Please design the panel at the back of a delivery robot that holds its charging contacts, two M16 push buttons and a 50 mm fan (holes 40 × 40 mm).

Datums: the chassis plate's top, the robot's centre line, and the inside face of the rear cover. The panel shows through an opening in that cover, 208 × 80 mm with 8 mm corners, centred 46 mm above the chassis. The contacts are two brass strips, 70 × 12 × 3 mm, centred 24 and 49 mm above the chassis, each with M3 screws 22 mm either side of centre. They carry 5 A and may not stand out beyond the 3 mm cover.

The chassis has M4 threads 101 mm either side of centre, 21 mm ahead of the cover. Battery cables rise 37 mm to one side, 40 mm ahead, through a rubber grommet whose flange is 28 mm across and stands 2 mm above the chassis; leave 14 mm round that point. There is room for 250 mm of width, 105 mm of height and 50 mm of depth. In the lowest 2.5 mm the width is only 228 mm, between two lugs of the cover that lie on the chassis.

If the robot drives on against its dock, the contacts take 180 N. We build 3,000 robots a year.

Live contacts call for an insulating, flame-retardant panel, and one with many openings; a moulding in PC-ABS V0 gives both. It is 220 × 92 mm, so it overlaps the cover's opening by about 6 mm all round. Once it is screwed down, its face stands 0.5 mm behind the cover, and the strips end 0.5 mm inside the outer skin.

The underside rises toward the rear by its 0.6° of draft, so the panel tips back as it is pulled flat, and its top edge moves about 1 mm. A face moulded upright would end 0.5 mm into the cover, and the upper strip about 0.1 mm outside the skin. The face is therefore turned 0.6°, its top 1 mm further forward, so that it is square to the underside and the screws bring it upright.

The dock's 180 N acts about 36 mm above the chassis, which is 6.6 N m. Two sloping side walls run 44 mm forward and brace the face. Their toes stand 23.5 mm ahead of the screws, so each screw holds down about 140 N.

The floor's slots open to the front. The panel slides on to loosened screws, and the dock's push drives the closed ends against them. Between the walls the floor is cut back to clear the cables. Its edge is 25.5 mm ahead of the cover and 14.5 mm from their middle; 1 mm further forward, it would overlap the grommet's flange by 0.5 mm.

The contact holes are 5.2 mm, wide enough for brass sleeves round the M3 screws. The screws then clamp metal, and the plastic can't creep and loosen a 5 A joint.

CAD program (FreeCAD, mm):

```python
"""Service panel. The origin is on the floor, midway between the wheels, and y points to the rear: the chassis plate's top is at z = 101, and the rear cover's inside face at y = 242."""

import math
import FreeCAD as App
import Part
from FreeCAD import Vector

WALL = 3
DRAFT = 0.6
SLOPE = math.tan(math.radians(DRAFT))
SKIRT_Z = 30
DECK_Z = 277
CHASSIS_Z = 95
CHASSIS_T = 6
CHASSIS_TOP = CHASSIS_Z + CHASSIS_T
SERVICE_W, SERVICE_H, SERVICE_D, SERVICE_Y, SERVICE_SCREWS = 220, 92, 44, 241.5, [(-101, 221), (101, 221)]
CONTACT_Z = (125, 150)
CONTACT_SCREW_X = 22
SLEEVE_D = 5
BUTTON_X, BUTTON_Z, BUTTON_HOLE = 72, (135, 168), 16.2
FAN_X = -72
FAN_Z = 150
FAN_HOLES = 40


def grid(dx, dy, x=0, y=0):
    """The corners of a rectangular hole pattern."""
    return [(x + i * dx / 2, y + j * dy / 2) for i in (-1, 1) for j in (-1, 1)]


def both_sides(half):
    """A symmetric outline from its right half."""
    return [*half, *[(-p[0], *p[1:]) for p in reversed(half)]]


def across(axis, u, v, level):
    """A point on the plane across an axis: (y, z) for X, (x, z) for Y, (x, y) for Z."""
    return {"X": Vector(level, u, v), "Y": Vector(u, level, v), "Z": Vector(u, v, level)}[axis]


def prism(axis, corners, start, end):
    """An outline of corners (u, v) extruded along an axis."""
    points = [across(axis, u, v, start) for u, v in corners]
    face = Part.Face(Part.makePolygon(points + points[:1]))
    return face.extrude(across(axis, 0, 0, end - start))


def rods(axis, centres, d, start, end):
    """Round holes along an axis."""
    way = across(axis, 0, 0, 1)
    return [Part.makeCylinder(d / 2, end - start, across(axis, u, v, start), way) for u, v in centres]


def slots(axis, centres, length, width, start, end, angle=0):
    c, s = math.cos(math.radians(angle)), math.sin(math.radians(angle))
    r = width / 2
    h = length / 2 - r
    solids = []
    for u, v in centres:
        a, b, mid_right, d, e, mid_left = [
            across(axis, u + p * c - q * s, v + p * s + q * c, start)
            for p, q in ((-h, -r), (h, -r), (h + r, 0), (h, r), (-h, r), (-h - r, 0))
        ]
        wire = Part.Wire([
            Part.LineSegment(a, b).toShape(),
            Part.Arc(b, mid_right, d).toShape(),
            Part.LineSegment(d, e).toShape(),
            Part.Arc(e, mid_left, a).toShape(),
        ])
        solids.append(Part.Face(wire).extrude(across(axis, 0, 0, end - start)))
    return solids


def contact_screws():
    return [(s * CONTACT_SCREW_X, z) for z in CONTACT_Z for s in (-1, 1)]


def service_outline(inset, y):
    """The service panel's rounded outline at y, that far inside its skin."""
    w, h, r = SERVICE_W / 2 - inset, SERVICE_H / 2 - inset, 4.5 - inset
    middle = CHASSIS_TOP + SERVICE_H / 2
    arcs = []
    for i, j, first in ((1, -1, -90), (1, 1, 0), (-1, 1, 90), (-1, -1, 180)):
        u, v = i * (w - r), middle + j * (h - r)
        angles = [math.radians(first + turn) for turn in (0, 45, 90)]
        arcs.append([Vector(u + r * math.cos(t), y, v + r * math.sin(t)) for t in angles])
    edges = []
    for arc, following in zip(arcs, arcs[1:] + arcs[:1]):
        edges.append(Part.Arc(*arc).toShape())
        edges.append(Part.LineSegment(arc[2], following[0]).toShape())
    return Part.Wire(edges)


def service_body(inset):
    """The service panel as a solid, that far inside its skin; it is open to the front, and its face is square to its underside."""
    start, end = SERVICE_Y - SERVICE_D - 1, SERVICE_Y - inset
    body = Part.makeLoft([service_outline(inset, start), service_outline(inset + (end - start) * SLOPE, end)], True, True)
    low, high = CHASSIS_TOP - 10, CHASSIS_TOP + SERVICE_H + 10
    behind_face = [(start - 10, low), (end - SLOPE * (low - CHASSIS_TOP), low), (end - SLOPE * (high - CHASSIS_TOP), high), (start - 10, high)]
    return body.common(prism("X", behind_face, -SERVICE_W, SERVICE_W))


def service_side():
    """The service panel from the side: its walls brace the face against the dock's push."""
    return [(SERVICE_Y - SERVICE_D, CHASSIS_TOP - 60), (SERVICE_Y + 60, CHASSIS_TOP - 60), (SERVICE_Y + 60, DECK_Z), (SERVICE_Y - 8, DECK_Z), (SERVICE_Y - 8, CHASSIS_TOP + 70), (SERVICE_Y - SERVICE_D, CHASSIS_TOP + 8)]


def service_slots():
    """The floor is cut back between the side walls, and slotted for its screws."""
    (x, y), top = SERVICE_SCREWS[1], CHASSIS_TOP + WALL + 1
    return [*slots("Z", [(-x, y - 5), (x, y - 5)], 14.5, 4.5, SKIRT_Z, top, 90), prism("Z", both_sides([(x + 4, y - SERVICE_D), (x + 3, y - 4.5)]), SKIRT_Z, top)]


inside = SERVICE_Y - WALL - 1  # the face leans forward by up to 1 mm
panel = service_body(0).cut(service_body(WALL))
panel = panel.common(prism("X", service_side(), -SERVICE_W, SERVICE_W))
for centres, d in ((contact_screws(), SLEEVE_D + 0.2), ([(BUTTON_X, z) for z in BUTTON_Z], BUTTON_HOLE), (grid(FAN_HOLES, FAN_HOLES, FAN_X, FAN_Z), 5.2)):
    panel = panel.cut(rods("Y", centres, d, inside, SERVICE_Y))
panel = panel.cut(slots("Y", [(FAN_X, FAN_Z + 6.5 * k) for k in range(-2, 3)], 40, 4, inside, SERVICE_Y))
for tool in service_slots():
    panel = panel.cut(tool)

result = panel.removeSplitter()
Part.show(result)
```
